Design the body of a small drone's tilting camera. It turns by hand from level to straight down, between two cheeks under the nose.

Position in mm: x from the middle line, y rearward from the rotors' centre, z from the floor. The tilt axis lies at y -85, z 12.

- Cheeks: inner faces at x ±11.85, bearings 3.7 across and closed at x ±15.4, pockets behind them from x 12.95 to 16.15.
- An O-ring 3.5 x 1 on each side gives friction, squeezed to 0.8.
- Each cheek has a stop: one face 1.2 below the axis, from 3.2 to 4.4 behind it, for the level camera, one 1.2 ahead of it for the camera turned down.
- The cheeks' mounting plate has its front edge at y -75.8.
- Front piece, glued on at y -91: carries a 6 x 6 camera module, 3 deep.
- A ribbon with a plug that needs 6 x 3.4 leaves to the rear.
- Nothing may touch the floor. 100,000 are needed yearly.

Between cheek faces 23.7 mm apart, two O-rings squeezed to 0.8 mm leave 22.1 mm for the housing. I make it 16.7 mm high with rounded corners.

The rear is a cylinder of 8.4 mm radius about the tilt axis. The plate's edge is 9.2 mm from that axis, so the gap stays at 0.8 mm at every tilt.

The trunnions are 3.5 mm across and end at x ±15.25, which leaves 0.15 mm of end play on each side. The bearings are closed at x ±15.4; trunnions that reached so far would have no end play, and moulded slightly long they would push the cheeks apart. On each a key 2.4 mm thick points rearward when the camera is level. Half its thickness is 1.2 mm, so it lies on the lower stop when level and, a quarter turn on, against the front one.

The hollow opens forward and takes the module from the front, and a 6 x 3.4 mm window in the rear passes the plug. Walls are 1.0 mm at the mouth and 1.2 mm at the axis. It is moulded in ABS, parted through the trunnions, with both ends drafted away from them.

The part in OpenSCAD (millimetres):

```openscad
// Camera housing.

$fn = 96;
eps = 0.01;

THICK = 1;
SIDES = [1, -1];
TILT_Y = -85;
TILT_Z = 12;
CAMERA_WIDE = 22.1;
CAMERA_HIGH = 16.7;
CAMERA_CORNER = 3;
CAMERA_BULGE = 0.45;
CAMERA_LEAN = 1;
CAMERA_MOUTH = -91;
TRUNNION_D = 3.5;
TRUNNION_END = 15.25;  // the trunnions end 0.15 short of the closed bearings
KEY_R = 4.8;
KEY_THICK = 2.4;
RING_GAP = 0.8;
CHEEK_IN = CAMERA_WIDE / 2 + RING_GAP;
PLUG_WAY = [6, 3.4];

MOUTH_INSET = (TILT_Y - CAMERA_MOUTH) * tan(CAMERA_LEAN);

// Radius of an arc that rises by CAMERA_BULGE over a chord of twice half.
function bow_radius(half) = (half * half + CAMERA_BULGE * CAMERA_BULGE) / (2 * CAMERA_BULGE);

// A rounded frame with slightly bowed sides, in x and z, drawn in by shrink.
module camera_outline(inset = 0, shrink = 0) {
    x = CAMERA_WIDE / 2 - inset;
    z = CAMERA_HIGH / 2 - inset;
    side_r = bow_radius(z - CAMERA_BULGE);
    top_r = bow_radius(x - CAMERA_BULGE);
    corner = CAMERA_CORNER - inset;

    offset(r = corner - shrink) offset(delta = -corner)
        intersection() {
            translate([x - side_r, 0]) circle(side_r, $fn = 720);
            translate([side_r - x, 0]) circle(side_r, $fn = 720);
            translate([0, z - top_r]) circle(top_r, $fn = 720);
            translate([0, top_r - z]) circle(top_r, $fn = 720);
        }
}

// A thin slice of the frame, from y toward the mouth.
module camera_slice(y, inset, shrink = 0) {
    translate([0, y, TILT_Z]) rotate([90, 0, 0])
        linear_extrude(eps) camera_outline(inset, shrink);
}

// The frame, true to size at start, narrowing by CAMERA_LEAN toward end.
module camera_drafted(inset, start, end) {
    hull() {
        camera_slice(start, inset);
        camera_slice(end, inset, abs(end - start) * tan(CAMERA_LEAN));
    }
}

// The frame from start backward, rounded about the tilt axis behind it.
module camera_back(inset, start) {
    r = CAMERA_HIGH / 2 + 0.05 - inset;
    intersection() {
        camera_drafted(inset, start, TILT_Y + r + 1);
        translate([0, TILT_Y, TILT_Z]) rotate([90, 0, 90])
            linear_extrude(40, center = true) {
                circle(r);
                translate([-20, -r]) square([20, 2 * r]);
            }
    }
}

module trunnions() {
    translate([0, TILT_Y, TILT_Z]) rotate([0, 90, 0])
        cylinder(d = TRUNNION_D, h = 2 * TRUNNION_END, center = true);
}

// keys that meet the cheeks' stops
module keys() {
    key_in = CHEEK_IN + 1.5;
    for (side = SIDES)
        translate([side > 0 ? key_in : -TRUNNION_END, TILT_Y, TILT_Z - KEY_THICK / 2])
            cube([TRUNNION_END - key_in, KEY_R, KEY_THICK]);
}

difference() {
    union() {
        difference() {
            union() {
                camera_drafted(0, TILT_Y, CAMERA_MOUTH + eps);
                camera_back(0, TILT_Y);
                trunnions();
            }
            camera_back(MOUTH_INSET + THICK, CAMERA_MOUTH);
        }
        keys();
    }
    // for the lead
    translate([-PLUG_WAY[0] / 2, TILT_Y + 3, TILT_Z + 1])
        cube([PLUG_WAY[0], 7, PLUG_WAY[1]]);
}
```
